The lifting strut of a robot's arm has a greased screw that slides through its gear case without turning. With the arm low, the screw's tail sticks out at the back. It needs a cover that keeps grease in and dirt out.

Distances run backward from the strut's pivot axis, along the screw:
- The case's rear face is at 13 mm. A bore 18 mm across runs from there in to 8 mm, and continues forward at 16 mm. The case is aluminium, and the 18 mm bore is reamed to H7, so it may be up to 0.018 mm over.
- The screw is 14 mm in diameter. Its tail reaches 26.6 mm at most.
- The whole strut swings on the pivot, and a plate passes 34 mm from the axis.
- There is no load beyond handling, and the screw may brush the cover.
- It stands in the rain.

One goes on each robot, 30 a year.

The cover has to hide a tail that ends at 26.6 mm, and must not touch a plate at 34 mm. A closed cup from 8 to 29.5 mm does both. Its floor is 1.5 mm thick, so the inside ends at 28 mm and leaves 1.4 mm behind the screw.

The outside measures 18.2 mm, 0.2 mm over the case's bore. The first 5 mm press in, with no screws or thread, and must hold in frost too. On this diameter acetal shrinks about 0.0016 mm per degree more than the aluminium case, so a press of 0.04 mm is gone 25 degrees below the temperature of fitting, or 14 degrees below it in the widest bore. With 0.2 mm, even in the widest bore and with half the press lost as the plastic relaxes, 0.03 mm is left at 40 degrees below. The inside is 15 mm wide, 0.5 mm clear of the screw all round. That leaves a wall of 1.6 mm. Pressing in closes the inside to about 14.8 mm, still 0.4 mm clear of the screw.

Acetal suits this. It gives a little when pressed in, takes no harm from grease or water, and doesn't scratch the screw's track if the two touch. The cup is turned from bar in two holdings. At 30 a year a mould wouldn't pay.

CAD program (OpenSCAD, mm):

```openscad
// Strut tail cap. Closes the gear case over the screw's tail. z runs forward along the screw from the strut's pivot axis, so distances backward are negative.

$fn = 96;

LEAD_IN = 0.5;
ACETAL_PRESS = 0.2;  // acetal shrinks more than the aluminium case, and must still grip in frost
TAIL_CAP_D = 18;
TAIL_CAP = [-29.5, -8];
BALL_SCREW_D = 14;

start = TAIL_CAP[0];
end = TAIL_CAP[1];
floor_t = 1.5;
outer_r = (TAIL_CAP_D + ACETAL_PRESS) / 2;
inner_r = (BALL_SCREW_D + 1) / 2;

// Half section of the cap; outside corners get a lead-in chamfer.
module section() {
    polygon([
        [0, start],
        [outer_r - LEAD_IN, start],
        [outer_r, start + LEAD_IN],
        [outer_r, end - LEAD_IN],
        [outer_r - LEAD_IN, end],
        [inner_r + LEAD_IN, end],
        [inner_r, end - LEAD_IN],
        [inner_r, start + floor_t],
        [0, start + floor_t]
    ]);
}

rotate_extrude() section();
```
